Folded upright, this lever passes with a spotlight through an 80 mm ceiling hole; let go, it swings down on the back of the board and lifts the lamp. It turns on a 2 mm pin, 35.2 mm from the hole's centre, outside a bracket 17.4 mm wide whose cheeks reach 2.1 mm in front of the pin; boards lie 14.6 to 25.6 mm below the pin, and off the ceiling the lever's soft end must come to rest against a rim 7.3 mm further out and about 35 mm down. A spring leg presses on its outer face from 6 to 16 mm below the pin with 50 to 196 N mm, the soft end has an oval pocket 14.5 x 1.3 mm and 9.5 mm deep, each lever lifts about 2.7 N, and 40,000 are needed a year.

The spring should do the bending and the lever none, so the arm is a stiff channel, stamped from 0.6 mm DC01 strip and nickel plated.

- **Width:** 18.8 mm outside and 17.6 mm inside, to straddle the bracket with 0.1 mm a side.
- **Depth:** the web's outer face is 2.1 mm from the pin, which leaves room for the bracket's cheeks when the arm is closed.
- **Tongue:** beyond 24 mm the cheeks stop and a flat tongue 15 mm wide goes on, kicked by 6 degrees, to 38 mm. With 2.7 N at the soft end it sees about 42 N mm, or 47 MPa, so it stays straight.
- **Barbs:** two notches 0.6 mm deep in the tongue's edges keep the soft end on.

The cheeks end in ramps 3 mm long that slide over the hole's edge. The web stops 5.8 mm short of the pin, where the spring's leg crosses to the outside.

The model, in CadQuery:

```python
"""Clip arm."""

import cadquery as cq

STRIP, BEND_R, WEB_TOP = 0.6, 0.5, 5.8
ARM_BACK = 2.1
EYE_R, EYE_HOLE, WAIST, CHEEK_H, RAMP = 2.1, 2.15, 2.5, 2.3, 3  # the waist is the width of a cheek between its eye and the web
ARM_W, ARM_L = 18.8, 24
TONGUE_W, TONGUE_L, KICK_Z, KICK, KICK_R = 15, 11.5, 26.5, 6, 2
NOTCH_BACK, NOTCH_L, NOTCH_DEPTH = 4, 2.5, 0.6  # barbs on the tongue keep the tip on


def cheek(length, back):
    """Side of a clip channel about its eye, from the end of the bend outward; its far end is a ramp for the ceiling's edge."""
    root = STRIP + BEND_R - back
    points = [(root, -length), (CHEEK_H - back, RAMP - length), (root + WAIST, 1.2 - WEB_TOP), (EYE_R, -1), (EYE_R, 0),
              (-EYE_R, 0), (-EYE_R, -1), (root, 1.2 - WEB_TOP)]
    plate = (
        cq.Workplane("XZ").polyline(points).close().extrude(STRIP / 2, both=True)
        .edges("|Y")
        .filter(lambda e: e.Center().z < -0.5 and abs(e.Center().x - root) > 0.1)
        .fillet(0.8)
    )
    eye = cq.Workplane("XZ").circle(EYE_R).extrude(STRIP / 2, both=True)
    hole = cq.Workplane("XZ").circle(EYE_HOLE / 2).extrude(STRIP, both=True)
    return plate.union(eye).cut(hole)


def channel(width, length, back):
    """Bracket and arm are both a channel with two eyes, open toward +x."""
    bend = STRIP + BEND_R
    height = length - WEB_TOP
    base = cq.Workplane("XY", origin=(2 * bend - back, 0, -length))
    outer = base.rect(4 * bend, width).extrude(height).edges("|Z").fillet(bend)
    inner = base.rect(4 * bend - 2 * STRIP, width - 2 * STRIP).extrude(height).edges("|Z").fillet(BEND_R)
    opening = cq.Workplane("XY", origin=(bend - back, 0, -length)).box(
        4 * bend, width, height, centered=(False, True, False)
    )
    part = outer.cut(inner).cut(opening)
    side = cheek(length, back)
    for y in ((width - STRIP) / 2, -(width - STRIP) / 2):
        part = part.union(side.translate((0, y, 0)))
    return part


strip_x = STRIP / 2 - ARM_BACK

neck = cq.Workplane("XY", origin=(strip_x, 0, -KICK_Z)).box(
    STRIP, TONGUE_W, KICK_Z - ARM_L, centered=(True, True, False)
)
kick_bend = (
    cq.Workplane("XY", origin=(strip_x, 0, -KICK_Z))
    .rect(STRIP, TONGUE_W)
    .revolve(KICK, (-KICK_R - STRIP / 2, 0), (-KICK_R - STRIP / 2, 1))
)

# The tongue is drawn straight down, then turned about the axis of the kick
tip_z = -KICK_Z - TONGUE_L
tongue = (
    cq.Workplane("XY", origin=(strip_x, 0, tip_z))
    .box(STRIP, TONGUE_W, TONGUE_L, centered=(True, True, False))
    .edges("|X").edges("<Z").fillet(1)
)
for side in (1, -1):
    y = side * TONGUE_W / 2
    notch = (
        cq.Workplane("YZ", origin=(strip_x, 0, tip_z))
        .polyline([(y, NOTCH_BACK), (y - side * NOTCH_DEPTH, NOTCH_BACK), (y, NOTCH_BACK + NOTCH_L)])
        .close()
        .extrude(STRIP, both=True)
    )
    tongue = tongue.cut(notch)
tongue = tongue.rotate((-ARM_BACK - KICK_R, 0, -KICK_Z), (-ARM_BACK - KICK_R, 1, -KICK_Z), KICK)

result = channel(ARM_W, ARM_L, ARM_BACK).union(neck).union(kick_bend).union(tongue)
```
